- In a robot's forearm, a rotary drive hangs from one flat plate beside it. This piece joins the two.
- Datum: the drive's axis and the end face of the plate, positive toward the hand.
- Plate end: 44 mm wide, from 32 to 44 mm off the axis. It has three M4 threads 37 mm off the axis, at 0 and ±11 mm across, and two 3 mm pins at 35.5 mm and ±19 mm, standing out 3 mm.
- Drive: its face is at 0, with a pilot 40.96 mm across and 2.5 mm high. Six M3 screws sit on a 49 mm circle; the plate lies midway between two.
- A part turning with the hand has its flange from +12 mm on. Its boss, 35 mm across, reaches back along the axis to the drive's output at +3 mm.
- A sleeve, bored 88.2 mm, is held by two radial M3 screws at +5 mm, one opposite the plate and one at 90° to it.
- Load: about 6 N m bending, 14 N m twisting.
- 80 a year.

Nearly everything here is round about one axis, so I turn a ring from 6061: 88 mm outside to carry the sleeve, bored 41 mm to centre the drive. It is 10 mm thick and leaves 2 mm to the turning part's flange, and 3 mm round its boss.

Both sets of screws enter from the hand side, with their heads sunk, so nothing can rub. The M4 counterbores still leave more than 1 mm of metal at the rim.

The plate holds the ring on one side only. In bending, the screws work about 5 mm from the plate's edge: 6 N m / 0.005 m / 3 = 400 N each, a light load for M4. Two reamed holes take the pins, which set the angle and help against twisting.

The sleeve's radial M3 threads end short of the drive's screws. After turning, the hole circles are milled and the radial holes drilled in a jig.

The part in CadQuery (millimetres):

```python
"""Wrist ring. z points to the hand, and z = 0 lies 3 mm beyond the plate's end face; the plate is on the -y side."""

import cadquery as cq

PIN_SLIP = 0.02
CASE_FACE = 3
CASE_PILOT = 35 + 6
WRIST_RING_D, WRIST_RING_T = 88, 10
TOP = WRIST_RING_T - CASE_FACE
RING_BOLTS = [(x, -37) for x in (-11, 0, 11)]
FORE_SLEEVE_BOLTS = [("ZY", (WRIST_RING_D / 2, 0, TOP - WRIST_RING_T / 2)), ("XZ", (0, WRIST_RING_D / 2, TOP - WRIST_RING_T / 2))]
RING_DOWELS = [(x, -35.5) for x in (-19, 19)]

piece = (
    cq.Workplane("XY", origin=(0, 0, -CASE_FACE))
    .circle(WRIST_RING_D / 2)
    .circle(CASE_PILOT / 2)
    .extrude(WRIST_RING_T)
)
piece = piece.edges("%CIRCLE").edges(cq.selectors.RadiusNthSelector(-1)).chamfer(0.5)
piece = piece.edges("%CIRCLE").edges(cq.selectors.RadiusNthSelector(0)).chamfer(0.4)

# Clearance holes, with their counterbores
top = cq.Workplane("XY", origin=(0, 0, TOP))
piece = piece.copyWorkplane(top).pushPoints(RING_BOLTS).cboreHole(4.5, 8.2, 4.4)
piece = piece.copyWorkplane(top).polarArray(49 / 2, 0, 360, 6).cboreHole(3.4, 6.2, 3.5)

# Threads at their major diameter over a deeper core hole
for plane, origin in FORE_SLEEVE_BOLTS:
    for d, depth in ((3, 8), (2.5, 9)):
        piece = piece.cut(cq.Workplane(plane, origin=origin).circle(d / 2).extrude(depth))

# Blind reamed holes over their deeper pilot holes
for d, depth in ((3 + PIN_SLIP, 3.5), (2.8, 5.5)):
    piece = piece.cut(
        cq.Workplane("XY", origin=(0, 0, -CASE_FACE)).pushPoints(RING_DOWELS).circle(d / 2).extrude(depth)
    )

result = piece
```
